The positioner's tilt axis needs a fixed mark on its column, so that a fitter can see when the cradle stands at zero. Please design that mark.

Datum is the column's flat front face and the tilt axis, which is square to it. On the swinging upright, whose 346 mm wide back is 80 mm from the column, sits a round lug, 40 mm in diameter. Its end face is 60 mm in front of the column, and at zero its centre is 176 mm straight above the tilt axis. The mark must face it there, without touching it as it swings past. Up to 60 mm in front of the column, the hub turns within a radius of 148 mm about the axis; further out, its screw heads reach 154 mm. No load but an accidental knock. Spatter and dust. 60 a year.

A round pin that faces the lug end to end shows an error in any direction. I make it 50 mm in diameter, 10 more than the lug, so that at zero it stands out an even 5 mm all round. The upright hides that ring from the front, so the fitter looks down into the gap from above and compares the steps to the left and right of the lug.

It is 56 mm long, which leaves a 4 mm gap to the lug: close enough to compare the two edges by eye, and clear when the lug swings by. With its centre 176 mm above the axis, the pin's lower edge is at 151 mm, 3 mm outside the hub.

It is sawn from S235 round bar and welded to the column's front, so it can't work loose or be put back in the wrong place. It has no thread or bore, and is painted with the column.

The part in FreeCAD (millimetres):

```python
"""Index pin. z = 0 is the end on the column's front, and z runs along the pin toward the lug; the tilt axis lies 176 mm below the pin's own."""

import FreeCAD as App
import Part
from FreeCAD import Vector

INDEX_PIN = (50, 56)

result = Part.makeCylinder(INDEX_PIN[0] / 2, INDEX_PIN[1])
Part.show(result)
```
